- A handle and inner stop for a small steel slide that is set by hand in the end of a gripper jaw.
- Datum: the middle between two M2.5 threads, 8 mm apart, in the slide's outer end. The threads are 4.8 mm deep; screws are 8 mm long, with 0.5 mm washers of 5 mm diameter.
- Jaw end: its slot is 12.4 mm wide and reaches 2 mm above and below the datum, with a neck 8.4 mm wide below that. The jaw is 22 mm wide and its underside lies 4 mm below the datum.
- An M3 setting screw sits in the slide, 0.6 mm below the datum. A 1.5 mm key must reach it with everything fitted.
- Hand force only; chips and oil mist.
- 600 a year.

To stop on the jaw, the block must be larger than the slot. At 14 mm it overlaps the 12.4 mm width by 0.8 mm each side, and at 6.5 mm high it covers the slot but stays above the jaw's underside. Rounded 1 mm corners suit fingers.

Free-cutting steel, milled from square bar and blackened, is ample for hand force. At 4 mm thick, with the washers, it leaves 3.5 mm of screw in the slide.

The outer two holes are 2.9 mm and clear the M2.5 screws. The middle one, 0.6 mm lower, passes the key and stops the M3 setting screw. At 2.9 mm, one drill would make all three, but the setting screw may measure as little as 2.87 mm over its thread, 0.03 mm less than such a hole, and could then be wound out and lost. So the middle hole is 2.5 mm, at the price of a second drill. That stops every M3 screw and still passes the key, which is 1.73 mm across its corners.

The part in FreeCAD (millimetres):

```python
"""Target block. The slide's handle, and its inner stop on the jaw's end. A key reaches the setting screw through the middle hole."""

import FreeCAD as App
import Part
from FreeCAD import Vector

CLEARANCE = {2.5: 2.9, 3: 3.4, 4: 4.5, 5: 5.5, 6: 6.6}
SLOT_Z = 4
ADJUSTER_Z = 3.4
BLOCK_W, BLOCK_H, BLOCK_T, BLOCK_CORNER = 14, 6.5, 4, 1
BLOCK_SCREW = 2.5
BLOCK_SCREW_PITCH = 8
BLOCK_HOLES = [(-BLOCK_SCREW_PITCH / 2, 0), (BLOCK_SCREW_PITCH / 2, 0)]
KEY_HOLE_D = 2.5  # passes the 1.5 key, but not the M3 setting screw

block = Part.makeBox(BLOCK_W, BLOCK_H, BLOCK_T, Vector(-BLOCK_W / 2, -BLOCK_H / 2, 0))
corners = [e for e in block.Edges if e.BoundBox.ZLength > BLOCK_T / 2]
block = block.makeFillet(BLOCK_CORNER, corners)

holes = [
    Part.makeCylinder(CLEARANCE[BLOCK_SCREW] / 2, BLOCK_T + 2, Vector(x, y, -1))
    for x, y in BLOCK_HOLES
]
holes.append(Part.makeCylinder(KEY_HOLE_D / 2, BLOCK_T + 2, Vector(0, ADJUSTER_Z - SLOT_Z, -1)))

result = block.cut(holes)
Part.show(result)
```
